- Stiffens a foamed backrest from within and joins it to one upright steel bar behind.
- Origin: middle of the backrest's lower front edge; z up the back, x forward.
- Bar: 45 mm wide, flat, touching the core at x −11 up to z 190. Its M6 screws, at z 60 and 170, go into two threaded bosses with 9.7 mm spigots, welded on the core's front.
- Backrest: 302 mm high and about 400 mm wide, with a hollow front of 345 mm radius. It is 22 mm thick in the middle but higher up only about 12.5 mm, square to its faces, at 175 mm to either side. About 5 mm of foam must cover both faces there.
- The foam mould can hold the core only from behind.
- Load: 300 N rearward, 150 mm off centre.
- 3,000 a year.

With 12.5 mm of backrest and 5 mm of foam on each face, only thin sheet fits. The load bends the wing most beside the bar: 300 × 127.5 = 38 N·m. The core is 257 mm high, but the bar backs only its lower 160 mm, from z 30 to 190, and nearly all of the bending must pass there. In 1.9 mm sheet that would be up to 397 MPa, and S355 yields at 355 MPa. The sheet is therefore 2.5 mm thick, which sees 230 MPa and still leaves about 5 mm of foam on each face.

The middle is flat for 50 mm, to lie on the bar. Each wing is then rolled forward through 29° at 230 mm radius and ends in a straight 44 mm tip, which follows the hollow front. One curvature can be rolled, so no press tool is needed.

Six windows in each wing let the foam key through. The inner three leave 119 mm of steel, which sees less stress than the root, as the load's lever is only 55 mm there. Two M4 threads near each tip let the mould draw the wing into place, since rolled angles scatter. Two 10 mm holes centre the bosses, whose designer is asked for spigots 2.5 mm long, to end flush with the core's rear face. The sheet is laser cut and its edges brushed, so they do not cut the foam.

The part in FreeCAD (millimetres):

```python
"""Back core. Flat in the middle, where it lies on the bar; two wings with straight tips are rolled forward, and reach into the backrest's rim."""

from math import cos, radians, sin

import FreeCAD as App
import Part
from FreeCAD import Vector

BACK_H = 302
SHEET_T, SHEET_DEPTH, SHEET_FLAT, SHEET_R, SHEET_ANGLE, SHEET_TIP = 2.5, 11, 25, 230, 29, 44  # steel core
SHEET_LOW, SHEET_TOP, SHEET_CORNER_R = 30, 287, 80
SHEET_KEYS = [(96, 46, (75, 158, 241)), (150, 40, (96, 158, 220))]  # windows that the foam keys through: way round the wing, diameter, heights
STANDOFF_RUN = 168
STANDOFF_Z = (127, 189)
STANDOFF_M = 4
BOSS_HOLE = 10
BACK_SCREW_Z = (60, 170)
REACH = 260  # half the size of a cutting body
SHEET_ARC = radians(SHEET_ANGLE) * (SHEET_R - SHEET_T / 2)
SHEET_HALF = SHEET_FLAT + SHEET_ARC + SHEET_TIP


def on_wing(run, z):
    """A place on the left wing's rear face, run from the core's middle as measured round the wing; it looks forward."""
    rolled = min(run - SHEET_FLAT, SHEET_ARC)
    turn = App.Rotation(Vector(0, 0, 1), -SHEET_ANGLE * rolled / SHEET_ARC)
    return App.Placement(Vector(SHEET_R - SHEET_DEPTH, SHEET_FLAT, z), turn) * App.Placement(
        Vector(-SHEET_R, run - SHEET_FLAT - rolled, 0), App.Rotation(Vector(0, 1, 0), 90)
    )


def wing_point(r, angle, tip=0):
    """A point of the wing's profile: radius and angle of the roll, then the way along the straight tip."""
    a = radians(angle)
    return Vector(
        SHEET_R - SHEET_DEPTH - r * cos(a) + tip * sin(a),
        SHEET_FLAT + r * sin(a) + tip * cos(a),
        0,
    )


def wing_hole(run, z, d):
    """A cutter through the left wing, square to its rear face."""
    cutter = Part.makeCylinder(d / 2, 6 * SHEET_T, Vector(0, 0, -3 * SHEET_T))
    cutter.Placement = on_wing(run, z)
    return cutter


inner_r = SHEET_R - SHEET_T
rear_start = Vector(-SHEET_DEPTH, 0, 0)
rear_flat = Vector(-SHEET_DEPTH, SHEET_FLAT, 0)
rear_bend = wing_point(SHEET_R, SHEET_ANGLE)
rear_tip = wing_point(SHEET_R, SHEET_ANGLE, 2 * SHEET_TIP)
front_tip = wing_point(inner_r, SHEET_ANGLE, 2 * SHEET_TIP)
front_bend = wing_point(inner_r, SHEET_ANGLE)
front_flat = wing_point(inner_r, 0)
front_start = Vector(SHEET_T - SHEET_DEPTH, 0, 0)
profile = Part.Wire([
    Part.LineSegment(rear_start, rear_flat).toShape(),
    Part.Arc(rear_flat, wing_point(SHEET_R, SHEET_ANGLE / 2), rear_bend).toShape(),
    Part.LineSegment(rear_bend, rear_tip).toShape(),
    Part.LineSegment(rear_tip, front_tip).toShape(),
    Part.LineSegment(front_tip, front_bend).toShape(),
    Part.Arc(front_bend, wing_point(inner_r, SHEET_ANGLE / 2), front_flat).toShape(),
    Part.LineSegment(front_flat, front_start).toShape(),
    Part.LineSegment(front_start, rear_start).toShape(),
])
core = Part.Face(profile).extrude(Vector(0, 0, BACK_H))

outline = Part.makeBox(
    SHEET_TOP - SHEET_LOW,
    2 * REACH,
    2 * REACH,
    Vector(-(SHEET_TOP - SHEET_LOW) / 2, -2 * REACH, -REACH),
)
corners = [e for e in outline.Edges if abs(e.tangentAt(e.FirstParameter).z) > 0.9]
outline = outline.makeFillet(SHEET_CORNER_R, corners)
outline.Placement = on_wing(SHEET_HALF, (SHEET_LOW + SHEET_TOP) / 2)
core = core.common(outline)

for run, d, heights in SHEET_KEYS:
    for z in heights:
        core = core.cut(wing_hole(run, z, d))
for z in STANDOFF_Z:
    core = core.cut(wing_hole(STANDOFF_RUN, z, STANDOFF_M))  # tapped M4

core = core.fuse(core.mirror(Vector(0, 0, 0), Vector(0, 1, 0))).removeSplitter()

for z in BACK_SCREW_Z:
    core = core.cut(
        Part.makeCylinder(
            BOSS_HOLE / 2, 6 * SHEET_T, Vector(-SHEET_DEPTH - 3 * SHEET_T, 0, z), Vector(1, 0, 0)
        )
    )

result = core
Part.show(result)
```
